- The hose of a suction pool cleaner turns on a swivel. This ring is the bearing between its fixed and turning halves.
- Fixed face: a bush, bore 42 mm, outside 55 mm. Turning face: a flange, 59 mm across, on a journal 41.4 mm in diameter.
- Both faces are cones of 4°, opening outward. At 24.6 mm from the axis the gap between them is 3 mm.
- Suction of 25 kPa pulls the flange onto the bush with about 35 N. Rotation is slow, endless and in both directions.
- Sand gets in. It must be able to get out again, and water is the only lubricant.
- People rinse the swivel and put it back together, so a wrong way round shouldn't exist.
- Chlorinated water, ten months a year if the climate allows. Make 100,000 a year.

A plain flat washer would grind any sand caught beneath it. This ring touches only on pads: sixteen on each face, 5 mm in diameter and 0.6 mm high, on a 24.6 mm radius. The gaps between them are nearly 5 mm wide, so water and grit pass through.

The pads' faces follow the 4° cones and bear over their whole area. That is about 290 mm² a side, so 35 N gives 0.12 MPa. With a friction coefficient of 0.2, the torque is 35 x 0.2 x 24.6 mm = 0.17 N m. Both faces are alike, and either may go toward the bush.

HDPE slides well when wet and stands chlorine, which attacks acetal, the usual choice for such a bearing. The ring between the pads is 1.8 mm thick and 57.2 mm across. Its 42 mm bore centres it on the journal with 0.3 mm a side.

It is injection moulded and parts through its middle; the pads' sloping flanks release from both halves.

The model, in build123d:

```python
"""Thrust ring."""

import functools
import math
from build123d import *

lead_in = 0.5
bush_bore_r = 21
ring_r, ring_t, ring_pads, ring_pad_at, ring_pad_d, ring_pad_h = 28.6, 1.8, 16, 24.6, 5, 0.6
thrust_angle = 4  # the draft of the spigot's flange, which the ring's pads and the bush share


def line_through(corners, closed=False):
    """Straight lines through the corners, with arcs at those that have a radius."""
    points, edges, ends = [Vector(*c[:2]) for c in corners], [], []
    for k, (corner, point) in enumerate(zip(corners, points)):
        if len(corner) < 3:
            ends.append((point, point))
            continue
        back, ahead = (points[k - 1] - point).normalized(), (points[(k + 1) % len(points)] - point).normalized()
        reach = corner[2] / math.tan(math.radians(back.get_angle(ahead)) / 2)
        ends.append((point + back * reach, point + ahead * reach))
    for k, (first, last) in enumerate(ends):
        if len(corners[k]) == 3:
            edges.append(Edge.make_tangent_arc(first, points[k] - first, last))
        if closed or k + 1 < len(ends):
            edges.append(Edge.make_line(last, ends[(k + 1) % len(ends)][0]))
    return Wire(edges)


def outline(corners, plane=Plane.XY):
    face = Face(line_through(corners, closed=True))
    return plane * (face if face.normal_at().Z > 0 else -face)


def turned(corners, axis=Axis.Z):
    """A section (radius, z) turned about Z, or (u, radius) turned about X."""
    return Solid.revolve(outline(corners, Plane.XZ), 360, axis)


def thrust_cone(r):
    """How much thicker each side of the thrust bearing is at this radius than at the middle of its pads."""
    return (r - ring_pad_at) * math.tan(math.radians(thrust_angle))


@functools.cache
def make_thrust_ring():
    high = ring_t + 2 * ring_pad_h
    with BuildPart() as ring:
        with BuildSketch(Plane.XY.offset(ring_pad_h)):
            Circle(ring_r)
            Circle(bush_bore_r, mode=Mode.SUBTRACT)
        extrude(amount=ring_t)
        # low pads with sloping flanks on both faces: water and grit pass between them
        r = ring_pad_d / 2
        with PolarLocations(ring_pad_at, ring_pads):
            add(turned([(0, -lead_in), (r - lead_in, -lead_in), (r + lead_in, ring_pad_h + 0.1), (r + lead_in, high - ring_pad_h - 0.1), (r - lead_in, high + lead_in), (0, high + lead_in)]))
        # the pads lie with their whole faces on the bush and on the spigot's flange, either way up
        inner, outer = bush_bore_r - 1, ring_r + 1
        revolve(outline([(inner, -thrust_cone(inner)), (outer, -thrust_cone(outer)), (outer, high + thrust_cone(outer)), (inner, high + thrust_cone(inner))], Plane.XZ), Axis.Z, mode=Mode.INTERSECT)
    return ring.part


result = make_thrust_ring()
```
